This piece carries both ring coils of a small motor and their terminals. Datum: motor axis, z = 0 midway between the coils.

- Two steel plates, each 0.6 thick and 26.5 across, meet at z = 0 and are built into it. They have 2 mm holes at x = ±10 and a cutout 11.6 wide beyond y = -8.3.
- Outer plates close the coils at z = ±5.2; the upper one has the same cutout. Steel claws fill the bore to radius 6.15.
- Each coil: 800 turns of wire, 0.12 over its enamel.
- Six 0.8 mm pins start at y = -10.7, at x = 0 and ±2.5, z = 0 and 5.5. They are knurled over their first 2 mm, then wrapped with wire and dipped in solder.
- The back of a 0.8 mm board lies at y = -13.6, with 1.1 holes at x = ±4.6, z = 0. From z = 6.4 to its top at 8.6 the board is 9.6 wide.
- Five 1.1 mm leads, 1.8 apart, rise behind the board from z = 7.4. A cover's rib closes on them at y = -12.65. They must be gripped.

Yearly need: 2,000,000. It runs at about 75 °C.

Solder heat at the pins and 75 °C in service point to PBT-GF30, injection moulded round the two plates. The plastic also fills their 2 mm holes and ties them in.

Winding room decides the walls. At 0.85 mm they leave each coil 2.9 mm of width. Wound from radius 7.25 to 11.3 that is 11.7 mm², and 800 turns at 0.12 × 0.12 need 11.5. The bore, at radius 6.4, clears the claws by 0.25.

Two blocks, 11.4 wide, pass through the plates' cutouts and hold the pins in holes of 0.79, over a length of 2.4, for a light press. The knurl holds them; a tighter press could crack the filled plastic. A relief 0.5 deep across their fronts gives the wire ends room behind the board. Two 1 mm pegs locate the board and two arms flank its top.

Above, five grooves of 0.95 pinch the 1.1 mm leads. They are 1.9 deep, so the cover's rib squeezes each lead to 0.95 the other way too. Flared mouths let the leads in.

The part in CadQuery (millimetres):

```python
"""Bobbin. Moulded round the two middle pole plates, which meet at z = 0."""

import cadquery as cq

PUNCH_R = 0.4  # corners of stamped outlines
SMALL_LEAD_IN = 0.1
CAN_D = 28
CAN_R = CAN_D / 2
POLE_T, POLE_D = 0.6, 26.5
BAY_H = 4.6
CLAWS, CLAW_R = 8, 5.3
CLAW_ROOT_W, CLAW_BEND, CLAW_RELIEF = 2.6, 0.35, 0.3
STEP_ANGLE = 360 / (4 * CLAWS)
MIDDLE_CLAW_TURN = STEP_ANGLE / 2
CUTOUT_W, CUTOUT_Y = 11.6, -8.3  # room for the terminal blocks
PILOT_D = 2
PILOT_R = 10
BOBBIN_BORE_R, BOBBIN_WALL, BOBBIN_R, BOBBIN_FLAT_Y = 6.4, 0.85, 12.5, -11.5
BOBBIN_LEAD_IN, FLANGE_TAPER = 0.3, 0.05
BLOCK_W, BLOCK_Y, BLOCK_BACK_Y = 11.4, -13.6, -8.6
BLOCK_LOW, BLOCK_HIGH, BLOCK_STEP_Y = 1.4, 4.7, -10.9  # above the bobbin's end
WRAP_W, WRAP_DEEP = 7.4, 0.5  # room for the wire ends round the terminals
GROOVE_W, GROOVE_DEEP, GROOVE_FLARE = 0.95, 1.9, 0.3  # pinch the leads, and the cover's rib shuts them in
ARM_W, ARM_H = 0.8, 2  # flank the board
PEG_D, PEG_X = 1, 4.6
TERMINAL_D, TERMINAL_PITCH, TERMINAL_Y = 0.8, 2.5, -10.7
TERMINAL_PRESS = 0.01
BOARD_T = 0.8
BOARD_TOP = 8.6
UPPER_ROW = 5.5
LEAD_PITCH = 1.8
BOBBIN_END = POLE_T + BAY_H
TERMINALS = [(k * TERMINAL_PITCH, row) for row in (0, UPPER_ROW) for k in (-1, 0, 1)]
LEAD_XS = [k * LEAD_PITCH for k in range(-2, 3)]
GROOVE_Y = BLOCK_Y + GROOVE_DEEP
RIB_Y = GROOVE_Y - GROOVE_W

POLE_ROOT_R = CLAW_R + POLE_T + CLAW_BEND
POLE_NOTCH_R = POLE_ROOT_R + 2 * CLAW_RELIEF


def pole_plate(turn):
    """The part of a pole plate that the bobbin is moulded round: the sheet with its claw roots."""
    cutout = (
        cq.Workplane("XY")
        .box(CUTOUT_W, CAN_R, POLE_T, centered=(True, False, False))
        .translate((0, CUTOUT_Y - CAN_R, 0))
        .edges("|Z and >Y")
        .fillet(PUNCH_R)
    )
    roots = (
        cq.Workplane("XY")
        .polarArray(POLE_ROOT_R, turn, 360, CLAWS)
        .rect(3 * CLAW_RELIEF, CLAW_ROOT_W, centered=(False, True))
        .extrude(POLE_T)
    )
    return (
        cq.Workplane("XY")
        .circle(POLE_D / 2)
        .circle(POLE_NOTCH_R)
        .pushPoints([(-PILOT_R, 0), (PILOT_R, 0)])
        .circle(PILOT_D / 2)
        .extrude(POLE_T)
        .cut(cutout)
        .union(roots)
    )


tube_r, taper = BOBBIN_BORE_R + BOBBIN_WALL, FLANGE_TAPER
inner, outer = POLE_T + BOBBIN_WALL, BOBBIN_END - BOBBIN_WALL
low, high, comb_y = BOBBIN_END + BLOCK_LOW, BOBBIN_END + BLOCK_HIGH, RIB_Y + SMALL_LEAD_IN
half = [(BOBBIN_R, inner - taper), (tube_r, inner), (tube_r, outer), (BOBBIN_R, outer + taper), (BOBBIN_R, BOBBIN_END),
        (BOBBIN_BORE_R + BOBBIN_LEAD_IN, BOBBIN_END), (BOBBIN_BORE_R + taper, BOBBIN_END - BOBBIN_LEAD_IN)]
bobbin = (
    cq.Workplane("XZ")
    .polyline([*half, (BOBBIN_BORE_R, 0), *[(r, -z) for r, z in half[::-1]]])
    .close()
    .revolve(360, (0, 0, 0), (0, 1, 0))
)
beyond_flat = cq.Workplane("XZ", origin=(0, BOBBIN_FLAT_Y, 0)).rect(CAN_D, CAN_D).extrude(CAN_R)
bobbin = bobbin.cut(beyond_flat)

# Terminal blocks on the middle and the upper flange
middle_block = (
    cq.Workplane("YZ")
    .polyline([(BLOCK_Y, taper - inner), (BLOCK_BACK_Y, taper - inner),
               (BLOCK_BACK_Y, inner - taper), (BLOCK_Y, inner - taper)])
    .close()
    .extrude(BLOCK_W / 2, both=True)
)
upper_block = (
    cq.Workplane("YZ")
    .polyline([(BLOCK_Y, outer + taper), (BLOCK_BACK_Y, outer + taper), (BLOCK_BACK_Y, low), (BLOCK_STEP_Y, low),
               (BLOCK_STEP_Y, high), (comb_y, high), (comb_y, BOARD_TOP), (BLOCK_Y, BOARD_TOP)])
    .close()
    .extrude(BLOCK_W / 2, both=True)
)
bobbin = bobbin.union(middle_block).union(upper_block)

# Arms beside the board and pegs through it, flush with its face
block_front = cq.Plane(origin=(0, BLOCK_Y, 0), xDir=(1, 0, 0), normal=(0, -1, 0))
arm_x, arm_z = (BLOCK_W - ARM_W) / 2, BOARD_TOP - ARM_H / 2
arms = cq.Workplane(block_front).pushPoints([(-arm_x, arm_z), (arm_x, arm_z)]).rect(ARM_W, ARM_H).extrude(BOARD_T)
pegs = cq.Workplane(block_front).pushPoints([(-PEG_X, 0), (PEG_X, 0)]).circle(PEG_D / 2).extrude(BOARD_T)
bobbin = bobbin.union(arms).union(pegs)

# Room for the wire ends, flared grooves for the leads, holes for the terminals
wrap_room = cq.Workplane(block_front).moveTo(0, low - BAY_H).rect(WRAP_W, 2 * BAY_H).extrude(-WRAP_DEEP)
bobbin = bobbin.cut(wrap_room)
flank = [(GROOVE_W / 2 + GROOVE_FLARE / 2, 0), (GROOVE_W / 2, GROOVE_FLARE), (GROOVE_W / 2, GROOVE_DEEP)]
groove = (
    cq.Workplane("XY", origin=(0, BLOCK_Y, low))
    .polyline([*flank, *[(-x, y) for x, y in flank[::-1]]])
    .close()
    .extrude(high - low)
)
for lead_x in LEAD_XS:
    bobbin = bobbin.cut(groove.translate((lead_x, 0, 0)))
terminal_holes = (
    cq.Workplane(block_front)
    .pushPoints(TERMINALS)
    .circle((TERMINAL_D - TERMINAL_PRESS) / 2)
    .extrude(BLOCK_Y - TERMINAL_Y)
)
bobbin = bobbin.cut(terminal_holes)

middle_plate = pole_plate(MIDDLE_CLAW_TURN)
bobbin = bobbin.cut(middle_plate).cut(middle_plate.rotate((0, 0, 0), (0, 1, 0), 180))

result = bobbin
```
